Two guide rails under a gripper are pushed apart in the middle when it grips. Design the piece that ties them together there and presses one toward the other.

Datum: gripper centre at the finger faces, x along jaw travel, z up. Both rails lie between z 5.2 and 9.0. The fixed one has its outer edge at y 10.3 and an M2 thread at x 0, y 7.75. The movable one has its outer edge at y -10.3 and must be pushed in by up to 0.15 mm, adjustable from outside with a hex key.

The closed jaws leave a passage below the rails: 2.5 mm to either side of x 0, and open above z 2.2. Beyond y ±3 there is 3.5 mm to either side, down to the finger faces. Outside the rails there is room to y ±17. Spreading force is up to 660 N. Indoors, 1,000 a year.

The passage leaves little steel, so strength comes from the material: 42CrMo4, milled from quenched and tempered flat bar and nickel plated.

The web is 4.6 mm wide and runs from z 2.4 to 5.2, which leaves 0.2 mm to the jaws at the sides and below. On the fixed side a hook 1.3 mm thick grips the rail's edge, and an M2 screw through a 2.2 mm hole holds the bar up. On the movable side the end is 3.45 mm thick and tapped M3 for a set screw, with 0.25 mm of space between it and the rail.

The set screw sits low, at z 5.7. Only the upper part of its tip meets the rail, so its push acts about 2.3 mm above the web's middle. If the hook bears at the same height, the section beside the 2.2 mm hole sees 660 × 2.3 / 3.14 in bending and 660 / 6.7 in tension, about 580 MPa. The steel yields near 900, but the force returns with every grip, and the hole's edge nearly doubles the stress there, to over 1,000. Machined, this steel lasts at some 650 when the load comes and goes, so the bar as drawn must be expected to crack beside the hole.

From y 4 out to the hook's end, the bar must become 6.4 mm wide and reach down to z 1.4. The M2 screw's head, 1.2 mm high, then ends at z 0.2. Beside the hole that leaves 660 × 2.8 / 10.1 in bending and 660 / 16 in tension, about 225 MPa, or some 450 at the hole's edge. The bar so changed must be tested for fatigue at 660 N, the thin hook above all.

CAD program (CadQuery, mm):

```python
"""Bridge."""

from math import radians, tan
import cadquery as cq

DRILL_POINT = 140
EDGE, CORNER_R = 0.25, 0.4  # broken edges, and the upright corners of rails and bridge
SKIRT_W = 20.3
BODY_Z = 9.0  # the face that carries the rails
RAIL_T, TAKE_UP = 3.8, 0.15
RAIL_OUT = SKIRT_W / 2 + TAKE_UP  # the rails' outer edges, TAKE_UP outside the gripper's body, which is SKIRT_W wide there
RAIL_Z = BODY_Z - RAIL_T
SCREW_Y = 7.75
BRIDGE_W, BRIDGE_Z, BRIDGE_TOP = 4.6, 2.4, 8.7
BRIDGE_FRONT, BRIDGE_BACK, BRIDGE_GAP = -14.0, 11.6, 0.25
BRIDGE_SET_Z = 5.7
SET_D, SET_DEPTH, SET_DRILL, SET_DRILL_DEPTH, SET_MOUTH = 3, 4.6, 2.5, 5.4, 3.4
BRIDGE_CLEAR_D = 2.2


def point_length(d):
    return d / 2 / tan(radians(DRILL_POINT / 2))


bridge = (
    cq.Workplane("XY", origin=(0, (BRIDGE_FRONT + BRIDGE_BACK) / 2, BRIDGE_Z))
    .rect(BRIDGE_W, BRIDGE_BACK - BRIDGE_FRONT)
    .extrude(BRIDGE_TOP - BRIDGE_Z)
    .edges("|Z")
    .fillet(CORNER_R)
    .faces("<Z or >Z")
    .edges()
    .chamfer(EDGE)
)

rail_space = cq.Workplane("XY", origin=(0, -BRIDGE_GAP / 2, RAIL_Z)).box(
    2 * BRIDGE_W, 2 * RAIL_OUT + BRIDGE_GAP, RAIL_T, centered=(True, True, False)
)

set_hole = (
    cq.Workplane("XY", origin=(0, BRIDGE_FRONT, BRIDGE_SET_Z))
    .polyline([
        (0, 0),
        (SET_MOUTH / 2, 0),
        (SET_D / 2, (SET_MOUTH - SET_D) / 2),
        (SET_D / 2, SET_DEPTH),
        (SET_DRILL / 2, SET_DEPTH),
        (SET_DRILL / 2, SET_DRILL_DEPTH),
        (0, SET_DRILL_DEPTH + point_length(SET_DRILL)),
    ])
    .close()
    .revolve(360, (0, 0, 0), (0, 1, 0))
)

screw_hole = (
    cq.Workplane("XY", origin=(0, SCREW_Y, 0))
    .circle(BRIDGE_CLEAR_D / 2)
    .extrude(RAIL_Z)
)

result = bridge.cut(rail_space).cut(set_hole).cut(screw_hole)
```
